Vibration must not turn the M17 x 1 stainless stop sleeves of a slide, yet a fitter should free them with one screw and leave no mark on the thread. Beside each sleeve is a pocket, 14.6 mm wide and 8 mm deep, whose rounded far end is centred 17.5 mm from the sleeve's axis and whose walls slope in at 30 degrees to a floor 10.5 mm wide. An M6 screw with a 9 x 4.5 mm head stands at that same centre and pulls with about 1.7 kN. The locking piece fits in this pocket with nothing proud of the surface; each slide has two, which makes 3,000 a year.

The pocket's sloping end turns the screw's pull into a push along the pocket, so the piece is a wedge. With friction of 0.15, 1.7 kN gives about 1.7 / (tan 38.5° + 0.15) = 1.8 kN against the sleeve.

It is milled from 6061-T6, which is softer than the stainless thread and gives way first. The end towards the sleeve is hollowed to 8.5 mm radius, so it lies round the thread and does not dig in at one point.

To work as a wedge it must bear only on the sleeve and the far ramp. It is therefore 14.4 mm wide, stands 0.5 mm off the ramp's sides, and is 7.2 mm thick, 0.8 mm clear of the floor. The 6.6 mm hole lies 0.15 mm beyond the screw, which leaves it room to travel.

A counterbore of 9.5 × 4.5 mm takes the head flush and leaves 2.7 mm under it.

The model, in build123d:

```python
"""Clamp plate. A wedge: its screw draws it down the pocket's ramp, which drives its hollow end against the sleeve. The sleeve's axis is z."""

import math
from collections import namedtuple
from build123d import *

Thread = namedtuple("Thread", "d pitch drill clear")
M6 = Thread(6, 1, 5, 6.6)
M17 = Thread(17, 1, 16, None)
LEAD_IN = 0.3  # chamfer on holes and edges
CLAMP_W = 14.4
CLAMP_REACH = 17.5
CLAMP_T = 8  # depth of its pocket
CLAMP_TOE = 5.7  # the plate begins so far from the sleeve's axis
CLAMP_RAMP, CLAMP_FLOOR = 30, 10.5  # the pocket narrows at this angle to a floor of this width
CLAMP_LIFT, CLAMP_SLACK = 0.8, 0.5  # the plate stands clear of the floor and of the ramp's sides
CLAMP_BORE = (9.5, 4.5)
CLAMP_OFFSET = 0.15  # the plate's hole lies so far beyond its screw, so that the wedge can travel


class Bore(BasePartObject):
    """A hole down -z in steps of (diameter, depth), with a chamfered mouth; it ends flat or in the drill's point."""

    def __init__(self, *steps, mouth=LEAD_IN, point=None):
        outline, z = [(0, 0), (steps[0][0] / 2 + mouth, 0)], -mouth
        for d, depth in steps:
            outline += [(d / 2, z), (d / 2, -depth)]
            z = -depth
        outline.append((0, z - (steps[-1][0] / 2 / math.tan(math.radians(point / 2)) if point else 0)))
        with BuildPart() as tool:
            with BuildSketch(Plane.XZ):
                Polygon(*dict.fromkeys(outline), align=None)
            revolve(axis=Axis.Z)
        super().__init__(tool.part, mode=Mode.SUBTRACT)


def clamp_shape(width, slack=0):
    """A slot from the sleeve's axis along x, down -z, that narrows in a ramp. With slack, only the ramp's far end keeps its place."""
    with BuildPart() as shape:
        with BuildSketch():
            with Locations((CLAMP_REACH / 2, 0)):
                SlotCenterToCenter(CLAMP_REACH, width)
        extrude(amount=-CLAMP_T)
        with BuildSketch():
            with Locations(((CLAMP_REACH + slack) / 2, 0)):
                SlotCenterToCenter(CLAMP_REACH + slack, CLAMP_FLOOR - 2 * slack + 2 * CLAMP_T * math.tan(math.radians(CLAMP_RAMP)))
        extrude(amount=-CLAMP_T, taper=CLAMP_RAMP, mode=Mode.INTERSECT)
    return shape.part


with BuildPart() as plate:
    add(clamp_shape(CLAMP_W, CLAMP_SLACK))
    with BuildSketch():
        with Locations((CLAMP_TOE, 0)):
            Rectangle(CLAMP_REACH, 2 * CLAMP_W, align=(Align.MAX, Align.CENTER))
        Circle(M17.d / 2)
    extrude(amount=-CLAMP_T, mode=Mode.SUBTRACT)
    split(bisect_by=Plane.XY.offset(CLAMP_LIFT - CLAMP_T))
    with Locations((CLAMP_REACH + CLAMP_OFFSET, 0)):
        Bore(CLAMP_BORE, (M6.clear, CLAMP_T), mouth=0)

result = plate.part
```
